At the front of a bedside table the drawer sides would rub on a painted pine rail, 54 mm deep from front to back, so a sliding surface is needed at each end of it, 6,000 a year. With the rail's top as datum, the runner behind it ends level with the rail's inner edge at a height of 1 mm, and the closed drawer front hangs 1.5 mm above the rail; the drawer side, 12 mm thick, slides 1.5 mm from the leg. The rail may be cut away up to 8 mm deep for this surface, from its inner edge and from the leg, by a cutter that leaves a 2 mm corner radius, and the front end of the surface takes up to 200 N when someone leans on the open drawer.

Oak resists the rubbing better than pine, and at this size it comes from offcuts. The strip is 6 mm thick. Sunk 5 mm into the rail, it stands 1 mm proud, level with the runner, and stays 0.5 mm below the drawer front.

It is 49.8 mm long, so its housing stops 4 mm short of the rail's face and the strip doesn't break the front edge. At 19.8 mm wide it carries the full thickness of the drawer side. Both sizes leave 0.2 mm for glue.

The corners have a 3 mm radius, so they enter a housing with 2 mm corners without touching. The upper edges are rounded 1.5 mm, because the drawer tips on the front one and a sharp edge would dig into it. The strip is routed, eased and waxed.

The part in OpenSCAD (millimetres):

```openscad
// Wear strip. Its underside is at z = 0, which lies 5 mm below the rail's top.

$fn = 96;

LEG = 55;
EASE = 1.5;
SETBACK = 1;
PANEL_T = 18;
RUNNER_W = 56;
STRIP_T = 6;
STRIP_R = 3;
STRIP_SHORT = 4;  // the wear strip ends short of the rail's face
FIT = 0.2;  // play for glue
RAIL_W = LEG - SETBACK;
INSIDE = SETBACK + PANEL_T;
HOUSING_L = RAIL_W - STRIP_SHORT;
HOUSING_W = INSIDE + RUNNER_W - LEG;
STRIP_L = HOUSING_L - FIT;
STRIP_W = HOUSING_W - FIT;

// Round post with an eased top edge
module corner_post() {
    rotate_extrude()
        polygon([
            [0, 0],
            [STRIP_R, 0],
            for (a = [0 : 360 / $fn : 90])
                [STRIP_R - EASE + EASE * cos(a), STRIP_T - EASE + EASE * sin(a)],
            [0, STRIP_T]
        ]);
}

hull()
    for (x = [-1, 1], y = [-1, 1])
        translate([x * (STRIP_L / 2 - STRIP_R), y * (STRIP_W / 2 - STRIP_R), 0])
            corner_post();
```
